A driverless floor sweeper needs a rigid backing for its touch bumper, 1,000 a year. From the nose (x), the middle (y) and the floor (z): a rubber safety edge is glued along a line with its nose at x 22, an arc of radius 1,261 that runs into 56 mm corners and then 923 mm flanks, back to x 148. The soft band over it takes six M4 screws from above, at (43, ±79), (63, ±188) and (140, ±222). The frame's front plate stands on the carrier at z 103, from x 50 to 52 and y −178 to 178. Two hangers, 24 × 3 mm, come down to the same height at (182, ±233). An M12 sensor at (68, 0) looks down through it, held by nuts 18 mm across flats. Brush drives pass through this plane within 27 mm of (120, ±179), and their arms, behind that, inboard of y ±207. A stalled robot pushes with up to 375 N.

The push lies in the plane of the nose, so a flat plate on edge to it is stiff enough and needs no bends. I laser-cut it from S235, which welds to the front plate and the hangers and is powder-coated with them.

It is 4 mm thick, so that the band's M4 screws find a full thread in the plate itself and no nuts are needed behind the nose.

The front edge follows the safety edge's line. The inner edge leaves a band 25 mm deep at the nose, which narrows to about 12 mm at the hangers and so stays clear of the brush drives. A straight strip back to x 62 gives the front plate's foot a weld on both sides. In the middle a tongue runs on to x 84, for the sensor's 12.5 mm hole and its nuts. The arms end at x 197, just behind the hangers.

The model, in FreeCAD:

```python
"""Bumper carrier."""

import FreeCAD as App
import Part
from FreeCAD import Vector
import math

BODY_PLAN = [(1300, 7.3), (95, 70), (962, 90), (12350, 91.7), (28, 178)]  # tangent arcs from the nose: radius, heading at the end
NOSE_PLAN = [*BODY_PLAN[:-1], (60, 178)]  # for pieces that lie deep in the nose; its tail is cut away
BUMPER_LEDGE = 45
BUMPER_AHEAD = 17
EDGE_INSET = 13
EDGE_DEPTH = 26
CARRIER_Z = 99
CARRIER_T = 4
HANGER_AT = (182, 233)
DROP_FRONT = (68, 0)
SIDES = (-1, 1)


def sin(a):
    return math.sin(math.radians(a))


def cos(a):
    return math.cos(math.radians(a))


def plan_arcs(arcs):
    """Centre, radius and headings of each arc on the +y side; a last one closes the outline at the tail."""
    at, start, out = Vector(0, 0, 0), 0, []
    for radius, end in [*arcs, (None, 180)]:
        radius = radius or at.y / sin(start)
        centre = at - Vector(-cos(start), sin(start), 0) * radius
        out.append((centre, radius, start, end))
        at, start = centre + Vector(-cos(end), sin(end), 0) * radius, end
    return out


def plan_point(heading, inset=0, arcs=BODY_PLAN):
    centre, radius = next(a[:2] for a in plan_arcs(arcs) if abs(heading) <= a[3] + 1e-9)
    spot = centre + Vector(-cos(heading), sin(abs(heading)), 0) * (radius - inset)
    return Vector(spot.x, math.copysign(spot.y, heading), 0)


def plan(inset, z=0, arcs=BODY_PLAN):
    """The outline seen from above, drawn in by inset."""
    ends = [end for _, end in arcs]
    spans = [(-ends[0], 0, ends[0]), *((a, (a + b) / 2, b) for a, b in zip(ends, ends[1:])), (ends[-1], 180, -ends[-1])]
    spans += [(-c, -b, -a) for a, b, c in spans[-2:0:-1]]
    return Part.Wire([Part.Arc(*(plan_point(h, inset, arcs) + Vector(0, 0, z) for h in span)).toShape() for span in spans])


def upright(inset, z0, z1):
    return Part.Face(plan(inset, z0, NOSE_PLAN)).extrude(Vector(0, 0, z1 - z0))


def holes(d, spots):
    """Holes through the carrier at those points (x, y)."""
    return [Part.makeCylinder(d / 2, CARRIER_T + 2, Vector(x, y, CARRIER_Z - 1)) for x, y in spots]


BUMPER_SCREWS = [tuple(plan_point(s * heading, BUMPER_LEDGE - 4.5))[:2] for heading in (3.6, 40, 73.5) for s in SIDES]
AHEAD = Vector(-BUMPER_AHEAD, 0, 0)

carrier = upright(EDGE_INSET + EDGE_DEPTH, CARRIER_Z, CARRIER_Z + CARRIER_T).translated(AHEAD)
carrier = carrier.cut(upright(BUMPER_LEDGE + 2, 0, 200))
tail_x = HANGER_AT[0] + 15
carrier = carrier.cut(Part.makeBox(900 - tail_x, 800, 200, Vector(tail_x, -400, 0)))

corners = [(44, -180), (62, -186), (62, -40), (84, -18), (84, 18), (62, 40), (62, 186), (44, 180)]
outline = Part.makePolygon([Vector(x, y, CARRIER_Z) for x, y in corners + corners[:1]])
bridge = Part.Face(outline).extrude(Vector(0, 0, CARRIER_T))
# the two upright edges at the front of the tongue
tongue = [e for e in bridge.Edges if e.BoundBox.ZLength > CARRIER_T / 2 and abs(e.CenterOfMass.x - 84) < 0.01]
bridge = bridge.makeFillet(8, tongue)
carrier = carrier.fuse(bridge).removeSplitter()

for hole in holes(4, BUMPER_SCREWS) + holes(12.5, [DROP_FRONT]):
    carrier = carrier.cut(hole)

result = carrier.removeSplitter()
Part.show(result)
```
